- Joins a small motor to the reducer that twists a robot's tool flange, and keeps the reducer's grease from leaking out past the joint.
- 400 a year.
- Datum: motor's mounting face, measured toward the reducer, mm.
- Motor: 60 square, 1.7 kg, Ø50 pilot 3 high, M5 screws on Ø70 at 45°; 4.4 N m peak.
- Reducer: back face at 18, bore Ø60, its own O-ring of Ø68 in that face. Eight M4 screws on Ø81, at ±20° from the motor's flat sides, pass from the motor side through the reducer.
- A rotor of Ø46 turns inside, from 10 onward.
- All this slides into a Ø90 bore.

The part is a spacer that must centre two units on each other, so I turn it from 6061-T6 hollow bar and drill it on the mill. Loads are small, and aluminium saves mass at the end of the arm.

One Ø50 bore runs right through. It takes the motor's pilot and clears the Ø46 rotor by 2 mm all round. A Ø60 spigot, 3 mm long, centres the reducer. The outside is Ø89, which slides into the Ø90 bore.

The eight reducer screws bear on the motor-side face. Near the flat sides their heads pass the square motor; at its corners they would hit it.

The four M5 threads are blind and stop short of the reducer, so grease cannot creep along them. A groove 1.55 mm deep between bore and threads holds an O-ring against the motor. The flat back face closes the reducer's own ring.

CAD program (build123d, mm):

```python
"""J6 motor flange; J6 is the joint that twists the tool flange. The motor's mounting face lies at x = 64, and x runs toward the reducer."""

import math
from typing import NamedTuple
from build123d import *

FIT = 0.03
PITCH = {3: 0.5, 4: 0.7, 5: 0.8, 6: 1, 8: 1.25, 10: 1.5, 12: 1.75}
TAP_DRILL = {3: 2.5, 4: 3.3, 5: 4.2, 6: 5, 8: 6.8, 10: 8.5, 12: 10.2}
CLEARANCE = {3: 3.4, 4: 4.5, 5: 5.5, 6: 6.6, 8: 9, 10: 11, 12: 13.5, 16: 18}
SPOTFACE = {3: 6.5, 4: 8, 5: 10, 6: 11, 8: 15, 10: 18, 12: 20, 16: 30}


def spot(axis, u, v, w):
    """A point at w along the axis; u, v are y, z across "x", x, z across "y", and x, y across "z"."""
    return Vector(*{"x": (w, u, v), "y": (u, w, v), "z": (u, v, w)}[axis])


def polar(r, degrees, centre=(0, 0)):
    return centre[0] + r * math.cos(math.radians(degrees)), centre[1] + r * math.sin(math.radians(degrees))


def ring(d, count, first=0, centre=(0, 0)):
    return tuple(polar(d / 2, first + 360 * k / count, centre) for k in range(count))


class Screws(NamedTuple):
    """Like screws along one axis: the heads bear at seat, and the tapped holes begin at joint."""
    axis: str
    places: tuple
    size: int
    length: float
    seat: float
    joint: float
    kind: str = "ISO4762"

    way = property(lambda s: 1 if s.joint > s.seat else -1)
    pitch = property(lambda s: 1 if s.kind == "plug" else PITCH[s.size])
    core = property(lambda s: s.size - 1 if s.kind == "plug" else TAP_DRILL[s.size])
    threaded = property(lambda s: s.seat + s.way * (s.length + 2 * s.pitch))
    drilled = property(lambda s: s.threaded + s.way * 2 * s.pitch)

    def shifted(self, by):
        """The same screws in a frame in which their origin lies at by."""
        u, v, w = (Vector(by).dot(spot(self.axis, *e)) for e in ((1, 0, 0), (0, 1, 0), (0, 0, 1)))
        return self._replace(places=tuple((a + u, b + v) for a, b in self.places), seat=self.seat + w, joint=self.joint + w)


class Servo(NamedTuple):
    """Catalogue sizes of an AC servo motor; ends: where stator, brake and encoder end behind the face."""
    square: int
    flange: int
    ends: tuple
    pilot: int
    pilot_high: int
    circle: int
    screw: int
    shaft: int
    shaft_long: int
    collar: int
    key: int
    end_screw: int
    plug: int


SMALL = Servo(60, 7, (72, 104, 126), 50, 3, 70, 5, 14, 30, 10, 5, 5, 11)
CORD = 2
SQUEEZED = 1.55
HEAD_FRONT = 92
J6_MOTOR_FACE = 64
J6_BACK = 82
J6_CASE_SCREWS = Screws("x", tuple(polar(40.5, a + b) for a in (0, 90, 180, 270) for b in (-20, 20)), 4, 35, J6_MOTOR_FACE, HEAD_FRONT)
J6_MOTOR_SCREWS = Screws("x", ring(SMALL.circle, 4, 45), SMALL.screw, 16, J6_MOTOR_FACE - SMALL.flange, J6_MOTOR_FACE)
J6_ADAPTER = [(SMALL.pilot / 2, J6_MOTOR_FACE), (44.5, J6_MOTOR_FACE), (44.5, J6_BACK), (30 - FIT / 2, J6_BACK), (30 - FIT / 2, J6_BACK + 3), (SMALL.pilot / 2, J6_BACK + 3)]
J6_RINGS = (58, 68)
FACE_GROOVE = 2.5


def path(corners, closed=False):
    """Lines through (point, radius) corners, each rounded by its radius."""
    edges, ends = [], []
    for k, (p, r) in enumerate(corners):
        if not r:
            ends.append((p, None, p))
            continue
        a, b = (corners[k - 1][0] - p).normalized(), (corners[(k + 1) % len(corners)][0] - p).normalized()
        half = math.radians(a.get_angle(b)) / 2
        ends.append((p + a * (r / math.tan(half)), p + (a + b).normalized() * (r / math.sin(half) - r), p + b * (r / math.tan(half))))
    for k, (start, middle, end) in enumerate(ends):
        if middle is not None:
            edges.append(Edge.make_three_point_arc(start, middle, end))
        if (closed or k + 1 < len(ends)) and (ends[(k + 1) % len(ends)][0] - end).length > 1e-6:
            edges.append(Edge.make_line(end, ends[(k + 1) % len(ends)][0]))
    return edges


def turned(axis, profile, centre=(0, 0), seam=90):
    """A solid of revolution from [(radius, w, corner radius), ...]."""
    face = Face(Wire(path([(spot(axis, *polar(p[0], seam, centre), p[1]), p[2] if len(p) > 2 else 0) for p in profile], closed=True)))
    return Solid.revolve(face, 360, Axis(spot(axis, *centre, 0), spot(axis, 0, 0, 1)))


def broken(profile, size=0.5):
    """A turned profile of (radius, w) with its square outside edges chamfered."""
    area = sum(a[0] * b[1] - a[1] * b[0] for a, b in zip(profile, [*profile[1:], profile[0]]))
    out = []
    for k, p in enumerate(profile):
        a, b = (Vector(*q) - Vector(*p) for q in (profile[k - 1], profile[(k + 1) % len(profile)]))
        if p[0] > 0 and abs(a.dot(b)) < 1e-6 and b.cross(a).Z * area > 0 and min(a.length, b.length) > 2.5 * size:
            out += [tuple(Vector(*p) + v.normalized() * size)[:2] for v in (a, b)]
        else:
            out.append(p)
    return out


def remove(*solids):
    add(list(solids), mode=Mode.SUBTRACT)


def blind(axis, place, start, d, end, core, deep, point=140):
    """A hole of size d to end, whose drill went on to deep and left its point."""
    return turned(axis, [(0, start), (d / 2, start), (d / 2, end), (core / 2, end), (core / 2, deep), (0, deep + math.copysign(core / 2 / math.tan(math.radians(point / 2)), deep - start))], place)


def tapped(screws, through=None, face=Plane.XY):
    """Tapped holes: blind ones to suit the screws, or through a wall that ends at that level. face: the frame in which they are given."""
    s = screws
    threaded, deep = (s.threaded, s.drilled) if through is None else (through + s.way * 2 * s.pitch, through + s.way * 4 * s.pitch)
    remove(*(blind(s.axis, p, s.joint - s.way, s.size, threaded, s.core, deep).moved(face.location) for p in s.places))


def drilled(screws, sunk=None, d=None):
    """Clearance holes, counterbored from the level sunk if that is given."""
    s, r = screws, CLEARANCE[screws.size] / 2
    top = [(r, s.seat - s.way), (0, s.seat - s.way)] if sunk is None else [(r, s.seat), ((d or SPOTFACE[s.size]) / 2, s.seat), ((d or SPOTFACE[s.size]) / 2, sunk), (0, sunk)]
    remove(*(turned(s.axis, [(0, s.joint + s.way), (r, s.joint + s.way), *top], p) for p in s.places))


def meridian(axis, profile):
    """A profile of (radius, w) as a face through the axis, with its edges broken."""
    return Face(Wire.make_polygon([spot(axis, *polar(r, 77), w) for r, w in broken(profile)]))


def face_groove(d, x):
    """The groove for an O-ring of outside diameter d, in a face of the J6 drive that looks back."""
    return at("x", (0, 0), x, 1) * washer(d - CORD - FACE_GROOVE, d - CORD + FACE_GROOVE, SQUEEZED)


def washer(bore, d, thick):
    return turned("z", [(bore / 2, 0), (d / 2, 0), (d / 2, thick), (bore / 2, thick)])


def facing(origin, z, x=None):
    return Plane(origin, x_dir=x, z_dir=z).location


def at(axis, place, w, way, origin=(0, 0, 0)):
    """A place on a face, with local z along the axis times way."""
    return facing(spot(axis, *place, w) + origin, spot(axis, 0, 0, way))


with BuildPart() as flange:
    revolve(meridian("x", J6_ADAPTER), Axis.X)
    drilled(J6_CASE_SCREWS)
    tapped(J6_MOTOR_SCREWS)
    remove(face_groove(J6_RINGS[0], J6_MOTOR_FACE))

result = flange.part
```
